- Job: the loose, sliding side of a folding joint. A lever presses it on a toothed tongue to lock the fold.
- Datum: the hinge axis, and the joint's mid-plane square to it.
- Bolt on the axis: 5.98 mm.
- Tongue: its face is 5 mm from the mid-plane, with 36 radial vee teeth of 60°, between radii 5 and 8, to mesh 0.6 deep. A 7.8 mm spring round the bolt pushes this part off.
- Fixed aluminium fork: its base starts 10 mm behind the axis. A mortise there, 8 long and 10.04 wide, with the corners of its mouth rounded to 1.6, is centred 14 below the axis and 4.2 deep from the plane 10 mm out.
- Stop pin: 4 mm, 6.1 behind and 5.1 below the axis, ending 8 from the mid-plane.
- Lever: 3 kN on a 10 mm collar, 10 from the mid-plane. It backs off 0.8 mm a turn.
- Torque from the tongue: 18 N m.
- Outdoors, wet. 120 a year.

The torque has to pass from the teeth to the fork through a part that still slides. I mill it from 6061-T6 and anodise it: a 4.8 mm plate with a toothed boss standing 0.8 mm proud, so only the teeth meet the tongue.

A tenon, 10 wide and 4 thick, runs in the mortise with 0.04 mm of play. It bears about 13.6 mm behind the axis, so 18 N m puts 1.3 kN on it and bends its root to about 75 MPa. The teeth try to part with 18 / 0.0065 × tan 30° = 1.6 kN, and the lever gives 3.

A recess of 10 mm inside the teeth takes the spring. The bolt's bore is 6.02. The stop pin gets a free 4.1 mm hole that ends 1.3 mm short of the outer face. When the lever backs off one turn, the teeth are clear and the tenon is still more than 3 mm deep in its mortise.

The model, in CadQuery:

```python
"""Hinge cheek. Slides on the bolt and in the fork's mortise; the lever drives its teeth into the tongue's.
The origin lies in the joint's mid-plane, 14 below the hinge axis; the fork's base is toward -X, the lever toward +Y, and Z is up."""

import math
import cadquery as cq

LEAD = 0.3  # lead-in chamfer of bores and shaft ends
EDGE = 0.5  # chamfer round milled faces
PIN = 6
POCKET_R, INSIDE_R = 1.6, 2.6  # inside corners of small pockets and of outlines
RAIL = 20  # width of the joint, and height of the fork's base
RAIL_START = 18
HINGE_Z, KNUCKLE_R, HINGE_BASE, TONGUE_T, FORK_HEEL = 14, 9, 8, 10, 8
FOLD_PIN, FOLD_PIN_R, FOLD_PIN_AT = (4, 16), 8, 220  # the stop: tight in the fork, free in the loose cheek
FOLD_PIN_FREE = 4.1
FOLD_PIN_ROOM = 0.7
TEETH, TOOTH_ANGLE, TOOTH_R, TOOTH_MESH, TOOTH_ROOM = 36, 60, (5, 8), 0.6, 1  # inner and outer radius; engagement; depth of the run-outs
TOOTH_FLANK = math.tan(math.radians(TOOTH_ANGLE / 2))
TOOTH_SLOPE = math.sin(math.radians(90 / TEETH)) / TOOTH_FLANK  # the roots run to the centre, so that the flanks bear all along
CHEEK_PLAY = 0.2
TENON_W = 10
TENON_L = 7.5
TENON_T = 4
CHEEK_TIPS = TONGUE_T / 2 - TOOTH_MESH


def polar(r, angle):
    return r * math.cos(math.radians(angle)), r * math.sin(math.radians(angle))


def tangent(point, centre, r, side):
    """Where a line from point touches a circle; side 1 is to the left, seen from the point."""
    dx, dy = point[0] - centre[0], point[1] - centre[1]
    u, v = polar(r, math.degrees(math.atan2(dy, dx) - side * math.acos(r / math.hypot(dx, dy))))
    return centre[0] + u, centre[1] + v


def across(y, x=0, z=0):
    """A workplane square to the hinge axis, facing the tongue."""
    return cq.Workplane("XZ", origin=(x, y, z))


TOOTH_START = TOOTH_R[0] - TOOTH_ROOM * TOOTH_FLANK


def tooth_root(r):
    """How far a groove's root lies under the tips."""
    return TOOTH_MESH / 2 + r * TOOTH_SLOPE


def face_teeth(body, y, turn):
    """Radial vees between a recess and a ring groove, under the tips in that plane."""
    wide, root, r = TOOTH_ROOM * TOOTH_FLANK, -tooth_root(TOOTH_START), TOOTH_R[1]
    vee = cq.Wire.makePolygon(
        [
            cq.Vector(TOOTH_START, 0, root),
            cq.Vector(TOOTH_START, wide, root + TOOTH_ROOM),
            cq.Vector(TOOTH_START, -wide, root + TOOTH_ROOM),
        ],
        close=True,
    )
    groove = cq.Solid.extrudeLinear(vee, [], cq.Vector(1, 0, -TOOTH_SLOPE) * (r - TOOTH_START))
    recess = across(y, z=HINGE_Z).circle(TOOTH_R[0]).extrude(-TOOTH_ROOM)
    ring = (
        cq.Workplane("XY", origin=(0, y, HINGE_Z))
        .polyline([(r - wide, 0), (r, TOOTH_ROOM), (r + wide, 0)])
        .close()
        .revolve(360, (0, 0, 0), (0, 1, 0))
    )
    grooves = (
        across(y, z=HINGE_Z)
        .polarArray(0, turn, 360, TEETH)
        .eachpoint(lambda loc: groove.moved(loc), True)
    )
    return body.cut(recess).cut(ring).cut(grooves)


h, back, face = RAIL / 2, HINGE_BASE - RAIL_START + CHEEK_PLAY, TONGUE_T / 2 + CHEEK_PLAY


def fork_side():
    """The outline that the fork and its loose cheek share, from the cheek's back on."""
    heel = (-FORK_HEEL, -h)
    corner_end = h + INSIDE_R - math.sqrt(INSIDE_R**2 - (back + KNUCKLE_R + INSIDE_R) ** 2)
    return (
        across(h - TENON_T)
        .moveTo(back, -h)
        .lineTo(*heel)
        .lineTo(*tangent(heel, (0, HINGE_Z), KNUCKLE_R, -1))
        .threePointArc((0, HINGE_Z + KNUCKLE_R), (-KNUCKLE_R, HINGE_Z))
        .lineTo(-KNUCKLE_R, h + INSIDE_R)
        .tangentArcPoint((back, corner_end), relative=False)
        .close()
    )


plate = fork_side().extrude(h - TENON_T - face).faces("<Y").edges().chamfer(EDGE)

tenon = across(h - TENON_T, x=back - TENON_L / 2).rect(TENON_L, TENON_W).extrude(-TENON_T)
side = (
    fork_side()
    .extrude(-TENON_T)
    .union(tenon)
    .edges("|Y")
    .edges(cq.selectors.BoxSelector((back - 0.1, 0, -TENON_W / 2 - 0.1), (back + 0.1, h, TENON_W / 2 + 0.1)))
    .fillet(POCKET_R)
    .faces(">Y")
    .edges()
    .chamfer(EDGE)
)

boss = across(face, z=HINGE_Z).circle(TOOTH_R[1]).extrude(face - CHEEK_TIPS)
cheek = face_teeth(side.union(plate).union(boss), CHEEK_TIPS, 180 / TEETH)
cheek = (
    cheek.copyWorkplane(across(CHEEK_TIPS + TOOTH_ROOM, z=HINGE_Z))
    .pushPoints([(0, 0)])
    .cskHole(PIN + 0.02, PIN + 0.02 + 2 * LEAD, 90)
)
cheek = (
    cheek.copyWorkplane(across(0, z=HINGE_Z))
    .pushPoints([polar(FOLD_PIN_R, FOLD_PIN_AT)])
    .hole(FOLD_PIN_FREE, FOLD_PIN[1] / 2 + FOLD_PIN_ROOM)
)

result = cheek
```
